Two of these, alike and 12.7 mm apart inside, form the body of a robot's claw. Positions are (across, forward) in mm from the centreline and the rear mounting screw.

- Mounting: the upper one hangs between two side plates 25.4 mm apart, on 8-32 cross screws at 0 and 12.7 forward, midway between the pair. A 22.9 mm long sleeve round the screws keeps the side walls from being drawn in; its 4.5 mm square pilot sits in a hole of the upper plate at (0, 6.35).
- Four posts with 8-32 screws join the pair, at (±6.35, 25.4), (0, 63.5) and (0, 100.5).
- Link pivots: 4 mm pins at (±19.05, 78.4) and (±12.7, 103.8).
- A gearmotor stands on the upper one, its shaft at (19.05, 53) and its 6-32 screws at (±6.35, 53). A bearing block under the lower one locates in 4.6 mm square holes at (-6.35, 53) and (19.05, 53).
- Load: 13 N at the grip, 161 forward, and up to 250 N at a link pivot.
- Pupils handle it. The edge-rounding drum takes 175 mm.
- 40,000 a year.

The mounting screws run crosswise, so the tail needs side walls, while the pivots and motor need a flat plate. I stamp both from 1.17 mm DC01 in a progressive die, with two flanges bent on the tail, 25.4 mm over their outer faces.

The flanges are 13.7 mm high, measured over the sheet. The other plate begins 13.87 mm from the same face, so the flanges just clear it, and one die serves both plates. Flange holes 7.5 mm from the outer face fall midway between the pair.

Ahead of the tail the plate narrows to a 20.4 mm neck and then widens to 50.8 mm, which leaves 4.25 mm of steel outside the rear pivot holes. Pivot holes are round, 4.2 mm; the motor and bearing holes are square. Five 12.7 mm round openings lie between them.

A link pivot puts at most 250 / (4 × 1.17) = 53 MPa on its hole, even if one plate takes it all. At 119 mm long the plate fits the drum, which rounds its edges before plating.

The part in build123d (millimetres):

```python
"""Claw plate. y runs forward from 9 mm behind the rear mounting screw. Drawn with the flanges up; in the claw they point down."""

from build123d import *

PITCH = 12.7
HALF = PITCH / 2
SHEET = 1.17
BEND_R = 0.6
BEND_ZONE = BEND_R + SHEET  # from a flange's outer face to where the flat begins
HOLE, HOLE_R = 4.6, 0.6  # square frame hole, clears an 8-32 UNC screw
MARK = 1.7  # half width of a cutting mark
CORNER = 1.5
PLATE_CORNER = 4
FLANGE = 13.7
FLANGE_ROW = SHEET + HALF  # a flange's holes, from the web's outer face
MODULE = 25.4 / 24  # 24 diametral pitch
CLAW_TEETH = 36
SCREW_HOLE = 4.4
GUSSET_FIRST = 9
PLATE_HALF, PLATE_NECK = 2 * PITCH, 10.2
TAIL_START, TAIL_END, SHOULDER = 3.9, 41, 45
MOTOR_ROW = 62
GEAR_ROW, IDLER_ROW = MOTOR_ROW + 2 * PITCH, MOTOR_ROW + 4 * PITCH
PLATE_FRONT = IDLER_ROW + 10.5
POST_ROWS = (MOTOR_ROW + 10.5, IDLER_ROW - 3.3)
GEAR_PIN, IDLER_PIN = MODULE * CLAW_TEETH / 2, PITCH
PIN_HOLE = 4.2


def level(z, down=False):
    """A sketch plane at height z. One that looks down has y reversed."""
    return Plane((0, 0, z), x_dir=(1, 0, 0), z_dir=(0, 0, -1 if down else 1))


def hole_row(count, start=0):
    return [start + HALF + k * PITCH for k in range(count)]


def hole_field(count, middle, start=0):
    """Two rows of frame holes beside middle, and the staggered row between them."""
    return [(middle + side * HALF, y) for side in (-1, 1) for y in hole_row(count, start)] + [(middle, y) for y in hole_row(count - 1, start + HALF)]


def punch(plane, holes=(), marks=(), slots=(), reach=1.2 * SHEET):
    """Square holes, diamond cutting marks and two-hole slots through the wall that lies on plane."""
    with BuildSketch(plane) as punches:
        if holes:
            with Locations(*holes):
                RectangleRounded(HOLE, HOLE, HOLE_R)
        if marks:
            with Locations(*marks):
                RegularPolygon(MARK, 4)
        if slots:
            with Locations(*slots):
                RectangleRounded(HOLE, HOLE + PITCH, HOLE_R)
    extrude(punches.sketch.moved(Location(plane.z_dir * -reach)), 2 * reach, dir=plane.z_dir, mode=Mode.SUBTRACT)


def wall_plane(x):
    """A flange that stands at x: its sketch has the height as x and the length as y."""
    return Plane((x, 0, 0), x_dir=(0, 0, 1), z_dir=(-1, 0, 0))


def flange(place, length, height, corner=CORNER):
    """A flange bent up from a sheet on z = 0: its outer face is x = 0 of place, and it runs along y."""
    with BuildPart() as leg:
        with BuildSketch(Plane.XZ):
            with BuildLine():
                RadiusArc((-BEND_ZONE, 0), (0, BEND_ZONE), -BEND_ZONE)
                Polyline((0, BEND_ZONE), (0, height), (-SHEET, height), (-SHEET, BEND_ZONE))
                RadiusArc((-SHEET, BEND_ZONE), (-BEND_ZONE, SHEET), BEND_R)
                Line((-BEND_ZONE, SHEET), (-BEND_ZONE, 0))
            make_face()
        extrude(amount=length / 2, both=True)
        chamfer(leg.edges().filter_by(Axis.X).group_by(Axis.Z)[-1], corner)
    add(place * leg.part)


PLATE_SIDE = [(PITCH - BEND_ZONE, TAIL_START), (PITCH - BEND_ZONE, TAIL_END), (PLATE_NECK, TAIL_END), (PLATE_NECK, SHOULDER), (PLATE_HALF - 7, SHOULDER + 3),
              (PLATE_HALF, SHOULDER + 10), (PLATE_HALF, PLATE_FRONT - 12.5), (PLATE_HALF - 7.5, PLATE_FRONT)]
PLATE_ROUNDS = [*[(side * x, y, d) for side in (1, -1) for x, y, d in ((GEAR_PIN, GEAR_ROW, PIN_HOLE), (IDLER_PIN, IDLER_ROW, PIN_HOLE), (PITCH, GEAR_ROW - PITCH, PITCH), (PITCH, GEAR_ROW + PITCH, PITCH))],
                (0, GEAR_ROW, PITCH), *[(0, y, SCREW_HOLE) for y in POST_ROWS], (0, PLATE_FRONT - 4, 3.5)]
TAIL_ROW = hole_row(3, GUSSET_FIRST - HALF)
PLATE_SQUARES = [*hole_field(3, 0, GUSSET_FIRST - HALF), *[(x, MOTOR_ROW) for x in hole_row(4, -2 * PITCH)]]

with BuildPart() as part:
    with BuildSketch() as plan:
        Polygon(*PLATE_SIDE, *[(-x, y) for x, y in reversed(PLATE_SIDE)], align=None)
        fillet(plan.vertices().filter_by(lambda v: v.Y > SHOULDER + 1), PLATE_CORNER)
        for x, y, d in PLATE_ROUNDS:
            with Locations((x, y)):
                Circle(d / 2, mode=Mode.SUBTRACT)
    extrude(amount=SHEET)
    for side in (1, -1):
        flange(Pos(side * PITCH, (TAIL_START + TAIL_END) / 2) * Rot(0, 0, 90 - side * 90), TAIL_END - TAIL_START, FLANGE)
        punch(wall_plane(side * PITCH), [(FLANGE_ROW, y) for y in TAIL_ROW])
    punch(level(0), PLATE_SQUARES)

result = part.part
```
